Swarf must be kept out of the wedge chamber in the middle of a three-jaw gripper, and this part closes it from above. It lies on the body's flat top, the datum for heights, over three M3 threads on radius 9.5 mm, midway between the jaws, which take countersunk screws with 5.6 mm heads. Each jaw's neck slides 0.3 mm below the datum; its inner end moves from 6.6 to 11.3 mm from the axis. The raised finger seats start 12 mm from the axis when closed and lie 1.5 mm above the datum, with their keys reaching 3 mm above it. It carries no working load, only knocks, and 500 a year are needed.

With no working load, the screw heads set the thickness. A 90° countersink 6 mm wide over a 3.4 mm hole is 1.3 mm deep, so a 2 mm plate keeps 0.7 mm under it and stays below the key tops. It does stand 0.5 mm above the finger seats, so a finger that reaches inward past its seat must be cut back 1 mm underneath to pass over the cover.

The outline is a 26.5 mm disc with three flats, 11.5 mm from the axis. There they clear the closed finger seats by 0.5 mm and still reach past the necks' inner ends when the jaws are open.

I make it from 6061-T6 bar. Top and rim are turned on a slug that serves as the grip, flats and holes are milled, and the slug is then faced away. For that last cut, bored soft jaws hold the thin disc by its rim. A 0.4 mm chamfer takes the sharp edge off the top, and the part is anodised against wear from swarf.

The part in OpenSCAD (millimetres):

```openscad
// Cover.

$fn = 96;

JAW_ANGLES = [180, 300, 60];
MOUNT_ANGLES = [0, 120, 240];
M3_CLEAR = 3.4;
COVER_D = 26.5;
COVER_T = 2;
COVER_FLAT_R = 11.5;
COVER_CHAMFER = 0.4;
COVER_SCREW_R = 9.5;
COUNTERSINK_D = 6;
eps = 0.01;

module disc() {
    rotate_extrude()
        polygon([
            [0, 0],
            [COVER_D / 2, 0],
            [COVER_D / 2, COVER_T - COVER_CHAMFER],
            [COVER_D / 2 - COVER_CHAMFER, COVER_T],
            [0, COVER_T]
        ]);
}

// Cuts a flat and its top chamfer on the +x side
module flat_cutter() {
    rotate([90, 0, 0])
        linear_extrude(height = COVER_D + 2, center = true)
            polygon([
                [COVER_FLAT_R, -eps],
                [COVER_D, -eps],
                [COVER_D, COVER_T + eps],
                [COVER_FLAT_R - COVER_CHAMFER - eps, COVER_T + eps],
                [COVER_FLAT_R, COVER_T - COVER_CHAMFER]
            ]);
}

// Through hole with a 90 degree countersink at the top
module countersunk_hole() {
    rotate_extrude()
        polygon([
            [0, -eps],
            [M3_CLEAR / 2, -eps],
            [M3_CLEAR / 2, COVER_T - (COUNTERSINK_D - M3_CLEAR) / 2],
            [COUNTERSINK_D / 2 + eps, COVER_T + eps],
            [0, COVER_T + eps]
        ]);
}

difference() {
    disc();
    for (angle = JAW_ANGLES)
        rotate([0, 0, angle])
            flat_cutter();
    for (angle = MOUNT_ANGLES)
        rotate([0, 0, angle])
            translate([COVER_SCREW_R, 0, 0])
                countersunk_hole();
}
```
